Chips rain through the gaps round a router's moving table, and this part must keep them off the ball screw that runs fore and aft beneath it, between end plates 686 mm apart. It rests on a 12 mm thick cleat at each end, centred 337 mm from the middle, whose top falls 8° to both sides from a ridge 108.2 mm above the bench and has M3 threads 20 and 84.5 mm either side of the ridge. The table's underside passes at 118 mm, its risers pass 121.5 mm to either side, and a plate that moves with them has its top at 64 mm; 120 are needed a year.

A long roof that carries only chips can be thin, if its edges are folded. It is 1.5 mm 5052 sheet, laser-cut and bent three times: once at the ridge and once at each eave.

The 8° slopes follow the cleats and let coolant run to the sides. They are too flat for dry chips to slide off by themselves: tan 8° is 0.14, and the friction of chips on aluminium is about 0.3 or more. Chips therefore stay on the roof, still off the screw, and must be brushed or sucked away before they heap up to the table, which passes some 8 mm above the ridge. At the eaves, 22 mm lips hang down. They stop chips that fly in sideways, and they stiffen the sheet over the free length between the cleats. The lips end 6.6 mm above the moving plate, and their outer faces stay 3.75 mm from the risers.

The cover is 685 mm long, so it drops between the end plates with 0.5 mm at each end. Eight 3.4 mm holes take M3 screws into the cleats. The bends have an inside radius of 1.5 mm, one sheet thickness, and the piece is anodised afterwards.

The model, in CadQuery:

```python
"""Centre cover. A roof that keeps chips off the Y screw, which runs fore and aft beneath it."""

import math
import cadquery as cq

BOTH = (1, -1)
CLEAR = {2: 2.4, 2.5: 2.9, 3: 3.4, 4: 4.5, 5: 5.5, 6: 6.6, 8: 9}
SHEET = 1.5
BASE_D = 726
WALL = 20
INNER_Y = BASE_D / 2 - WALL
COVER_Z, COVER_SLOPE, COVER_LIP = 109, 8, 22  # middle of the sheet at its highest
COVER_L = 2 * INNER_Y - 1
CENTRE_EDGE = 117
CENTRE_SCREWS = (20, 84.5)
CLEAT_T = 12
CLEAT_Y = INNER_Y - CLEAT_T / 2


def on_slope(high_x, x, y, lift):
    """A place on a cover that falls away from high_x, lift above the middle of the sheet."""
    slope = math.copysign(COVER_SLOPE, x - high_x)
    return cq.Location((x, y, cover_height(x - high_x)), (0, 1, 0), slope) * cq.Location((0, 0, lift))


def cover_height(run):
    return COVER_Z - abs(run) * math.tan(math.radians(COVER_SLOPE))


def roof(lift, bend):
    """A solid roof whose skin lies lift outside the middle of the sheet, its corners rounded to bend."""
    x = CENTRE_EDGE + lift
    rise = lift / math.cos(math.radians(COVER_SLOPE))
    foot = cover_height(CENTRE_EDGE) - COVER_LIP
    shoulder = cover_height(x) + rise
    return (
        cq.Workplane("XZ")
        .polyline([(-x, foot), (-x, shoulder), (0, COVER_Z + rise), (x, shoulder), (x, foot)])
        .close()
        .extrude(COVER_L / 2, both=True)
        .edges("|Y")
        .edges("not <Z")
        .fillet(bend)
    )


CENTRE_COVER_SCREWS = [on_slope(0, s * x, e * CLEAT_Y, SHEET / 2 + 1) for s in BOTH for e in BOTH for x in CENTRE_SCREWS]

# bent at an inside radius of one thickness
part = roof(SHEET / 2, 2 * SHEET).cut(roof(-SHEET / 2, SHEET))

for place in CENTRE_COVER_SCREWS:
    part = part.cut(cq.Workplane(cq.Plane(place)).circle(CLEAR[3] / 2).extrude(-(SHEET + 2)))

result = part
```
